- One of the four walls of a column's flared foot, under an overhead gantry.
- Datum: top of the base plate, z = 0. There the foot measures 500 x 700 outside. At z = 990 it meets a neck plate of 200 x 300.
- This wall closes a side that narrows from 700 to 300, and it leans inward by 150 mm over the height.
- The front and rear walls butt against its inner face, so its two sloping edges form the foot's visible corners.
- Load at the neck: 10 kN down and 11 kN m fore and aft. For an instant, in an emergency stop, another 13 kN m sideways and 7 kN m fore and aft.
- The foot is never taken apart. 48 needed a year.

The neck is the narrowest section, so it decides the thickness. With 8 mm walls, a 200 x 300 box has moduli of about 658 and 526 cm³. The moments, 18 kN m fore and aft and 13 kN m sideways, give 27 and 25 MPa, and the weight adds about 1 MPa. The foot only gets wider below that.

The panel is a flat trapezoid of S235, about 700 mm wide at the bottom, 300 at the top and 1,000 along the slope. It leans 8.6 degrees, but its edges are cut square, because a laser does that in one pass. The outline is shortened by 1.2 mm at the bottom so that the panel stands on its inner edge. This leaves a small wedge open to the outside for the weld.

Only the two sloping outer edges are broken, by 0.4 mm. The others disappear in welds.

The model, in FreeCAD:

```python
"""Foot side panel."""

import math
import FreeCAD as App
import Part
from FreeCAD import Vector

EDGE_BREAK = 0.4  # on the open cut edges of the pieces that are not tumbled
COLUMN_W = 200
COLUMN_D = 300
PANEL_T = 8
FOOT_W, FOOT_D, FOOT_H = 500, 700, 990
SIDE_LEAN = math.atan((FOOT_W - COLUMN_W) / 2 / FOOT_H)


def panel_outline(foot, neck, lean):
    """A leaning panel of the foot, laid flat; it stands on its inner edge."""
    slant, start = FOOT_H / math.cos(lean), PANEL_T * math.tan(lean)
    low, high = (foot - (foot - neck) * start / slant) / 2, neck / 2
    points = [Vector(-low, start, 0), Vector(low, start, 0), Vector(high, slant, 0), Vector(-high, slant, 0)]
    return Part.Face(Part.makePolygon(points + points[:1]))


panel = panel_outline(FOOT_D, COLUMN_D, SIDE_LEAN).extrude(Vector(0, 0, PANEL_T))
top_edges = [e for e in panel.Edges if abs(e.CenterOfMass.z - PANEL_T) < 1e-6]
corners = sorted(top_edges, key=lambda e: e.Length)[-2:]
result = panel.makeChamfer(EDGE_BREAK, corners)  # the foot's corners; the other edges are welded

Part.show(result)
```
